A floor robot's side brush is driven through a small spur gearbox, and this is the box's lower half. Sizes are in mm from the spindle's axis toward the motor, and up from the floor.

The acetal spindle is 7 in diameter, turns at 143 rpm and carries a 22.7 wheel whose shoulder is at 25.35. Two fixed 2 mm pins stand at 14 and 27.5, with their feet at 24.1. The gears on them start at 25.4 and 28.6. The motor stands on the cover at 41, shaft down, with its pinion's end at 29.9. The cover closes the box at 35, and its lip reaches 1 mm down inside the wall. Below, the chassis has a 12 mm bore round the spindle and a flat top at 23.2. Its posts for 2.2 mm screws end at 33, at (20, ±17) and (58, 0). A felt ring on the brush comes up to 20.6 and must seal. A jam puts up to 0.17 N m on the spindle. Hair and grit are everywhere; 100,000 are needed a year.

Shaft distances must hold under a jam's torque, so the case is moulded in PA6-GF30 with 1.8 mm walls. Its outline is a taut band round two circles of 13.8 mm radius, which leaves at least 0.3 mm round the largest wheel.

The spindle runs directly in the case's floor. At 143 rpm a 7 mm shaft rubs at only 0.05 m/s, so a bush isn't needed. A boss lengthens this bearing to 5 mm. It is 11.7 mm outside, so it centres the box in the chassis bore, and it ends at 20.2 mm, where the felt presses on it by 0.4 mm. The spindle can sink 0.15 mm before its shoulder meets the case's floor, which leaves the felt squeezed by 0.25 mm even then. With a boss that ended at 20.5 mm, the felt would press by only 0.1 mm, and would hang 0.05 mm clear once the spindle sank.

The pins stand in blind seats, so they can't drop out. A 4.4 mm post, drawn 0.15 mm below the upper gear, carries it. A thinner post ends 0.5 mm below the pinion and keeps it on its shaft. Three ears, 2 mm thick, rest on the chassis posts.

The part in OpenSCAD (millimetres):

```openscad
// Brush gearcase. z = 0 is its underside round the boss, 23.4 above the floor on which the robot drives.

$fn = 96;
eps = 0.01;

DRAFT = 0.6;
WALL = 2;
SMALL_PASS = 2.4;
BRUSH_STAGES = [[0.5, 12, 42], [0.5, 12, 42], [0.5, 12, 44]];  // 44.9 : 1
PIN_SEAT = 2.05;
BRUSH_PIN = [0.7, 12];
BRUSH_PINION_Z = 6.5;

// Each shaft's distance from the output shaft, the motor's last.
function centres(stages) = [for (k = [0 : len(stages)]) reach(stages, k)];
function reach(stages, k) =
    k == 0 ? 0 : reach(stages, k - 1) + spacing(stages[len(stages) - k]);
function spacing(stage) = stage[0] * (stage[1] + stage[2]) / 2;

BRUSH_CASE_DEPTH = 11.6;
BRUSH_CASE_T = 1.8;
BRUSH_SHAFTS = centres(BRUSH_STAGES);
BRUSH_CIRCLES = [[0, 13.8], [BRUSH_SHAFTS[3], 13.8]];
BRUSH_EARS = [[20, 17], [20, -17], [BRUSH_SHAFTS[3] + 17, 0]];

O = [[0, 0]];
depth = BRUSH_CASE_DEPTH;
t = BRUSH_CASE_T;

function slope(degrees) = tan(degrees);

// Has diameter d at z0 and runs to z1. It narrows on the way by the draft, or widens if that is negative.
module cone(at, d, z0, z1, draft = DRAFT) {
    h = abs(z1 - z0);
    end = d / 2 - h * slope(draft);
    translate([at[0], at[1], min(z0, z1)])
        cylinder(h = h, r1 = z0 < z1 ? d / 2 : end, r2 = z0 < z1 ? end : d / 2);
}

module cones(points, d, z0, z1, draft = DRAFT) {
    for (p = points) cone(p, d, z0, z1, draft);
}

// A taut band round circles [x, r] that lie on the x axis, drafted from z0 to z1.
module wrap(circles, grow, z0, z1, draft = DRAFT) {
    hull()
        for (c = circles) cone([c[0], 0], 2 * (c[1] + grow), z0, z1, draft);
}

// Half the section of a drafted pocket, radius top at z1, with its floor at z0 rounded by r.
module room_profile(top, z0, z1, r, draft) {
    foot = top - (z1 - z0) * slope(draft);
    x = foot + r * slope(draft) - r / cos(draft);
    steps = 16;
    polygon([
        [0, z0],
        for (i = [0 : steps])
            let (a = -90 + (90 - draft) * i / steps)
            [x + r * cos(a), z0 + r + r * sin(a)],
        [top, z1],
        [0, z1]
    ]);
}

// The hollow of a gearcase, with a rebate for its cover's lip.
module case_room(circles, depth, t) {
    hull()
        for (c = circles)
            translate([c[0], 0, 0])
                rotate_extrude()
                    room_profile(c[1] - t, t, depth, t / 2, 1);
    wrap(circles, -1 + eps * slope(2), depth + eps, depth - 1.2, 2);
}

difference() {
    union() {
        difference() {
            union() {
                wrap(BRUSH_CIRCLES, 0, depth, 0, 1);
                cones(BRUSH_EARS, 8, depth, depth - WALL, 0);
            }
            case_room(BRUSH_CIRCLES, depth, t);
        }
        cones(O, 11.7, t / 2, -3.2, 0);  // squeezes the felt even when the spindle sinks
        cones([[BRUSH_SHAFTS[2], 0]], 4.4, 5.05, t - eps, -DRAFT);  // carries the upper gear
        cones([[BRUSH_SHAFTS[3], 0]], 2.6, BRUSH_PINION_Z - 0.5, t - eps, -DRAFT);  // keeps the pinion on its shaft
    }
    cones(O, 7.2 + 2 * eps * slope(DRAFT), t + eps, -3.3, DRAFT);
    cones([for (k = [1 : 2]) [BRUSH_SHAFTS[k], 0]], PIN_SEAT, BRUSH_PIN[0], 6, 0);
    cones(BRUSH_EARS, SMALL_PASS, depth - 3, depth + eps, 0);
}
```
